Users of a mobile robot bolt instruments along both edges of its deck, at any position they like. Each edge gets one of these parts.

- Users' hardware: standard M5 nuts for a 6 mm slot, tightened from above.
- At least 350 mm of usable length; the deck is 440 mm long.
- Deck: 2 mm aluminium sheet with 3.4 mm holes on the part's centre line, 58 and 175 mm each way from its middle. M3 x 6 screws come up through them.
- The deck's edge fold begins 14 mm outside that centre line.
- Load: half of a 25 kg payload, 123 N.
- Bare hands and instruments rub along it; dry rooms.
- 400 a year.

Standard nuts at any position call for a standard slot, so this is bought slotted profile, 20 x 10 mm in 6063, sawn to 400 mm. At 400 pieces a year a section of our own would gain nothing. Half its width is 10 mm, which keeps it on the flat of the deck.

The slot's mouth is 6.2 mm wide and opens to 11 mm for the nut. Under it a floor 3.9 mm thick remains. Four M3 threads are tapped through that floor from below, nearly eight turns each. After 2 mm of deck a 6 mm screw has 4 mm left, so it uses the whole thread and hardly enters the slot. Instruments sit anywhere, so one screw may have to take the load nearly alone. Even if the 123 N pulled upward at the very end, 25 mm beyond the last screw and 142 mm from the next, the last would take 123 x 142 / 117, about 150 N. Its thread holds over 2000 N.

The profile's outer edges are rounded by 1 mm, so that hands slide along them. Sharp sawn ends could cut a hand that slides over them, so their edges are broken by 0.5 mm after sawing. Dry rooms would allow a bare profile, but bare aluminium scuffs and leaves grey marks on whatever rubs along it. So the profile is ordered natural anodised, 10 µm thick. The saw leaves its ends bare, but a hand that slides off the rail touches little more than their 0.5 mm edges.

The model, in CadQuery:

```python
"""Rail. It runs along z; y is up."""

import cadquery as cq

SIDES = (1, -1)  # left, right
RAIL_L = 400
RAIL_W, RAIL_H = 20, 10  # bought profile, natural anodised
RAIL_SLOT = [(3.1, 10), (3.1, 8.2), (5.5, 8.2), (5.5, 5.9), (3, 3.9)]  # half of a slot 6 for M5 slot nuts
RAIL_CORE = (6.9, 3.2, 3)  # x, y and diameter of its two core holes
RAIL_SCREWS = (-175, -58, 58, 175)
RAIL_BREAK = 0.5  # on the edges of the sawn ends, over which hands slide

slot = (
    cq.Workplane("XY")
    .polyline([*reversed(RAIL_SLOT), *[(-x, y) for x, y in RAIL_SLOT]])
    .close()
    .extrude(RAIL_L / 2, both=True)
)
cores = (
    cq.Workplane("XY")
    .pushPoints([(s * RAIL_CORE[0], RAIL_CORE[1]) for s in SIDES])
    .circle(RAIL_CORE[2] / 2)
    .extrude(RAIL_L / 2, both=True)
)
screws = (
    cq.Workplane("XZ")
    .pushPoints([(0, z) for z in RAIL_SCREWS])
    .circle(3 / 2)
    .extrude(-RAIL_H / 2)
)

rail = (
    cq.Workplane("XY")
    .box(RAIL_W, RAIL_H, RAIL_L, centered=(True, False, True))
    .edges("|Z")
    .fillet(1)
    .cut(slot)
    .cut(cores)
    .cut(screws)
    .faces("<Z or >Z")
    .edges()
    .chamfer(RAIL_BREAK)
)

result = rail
```
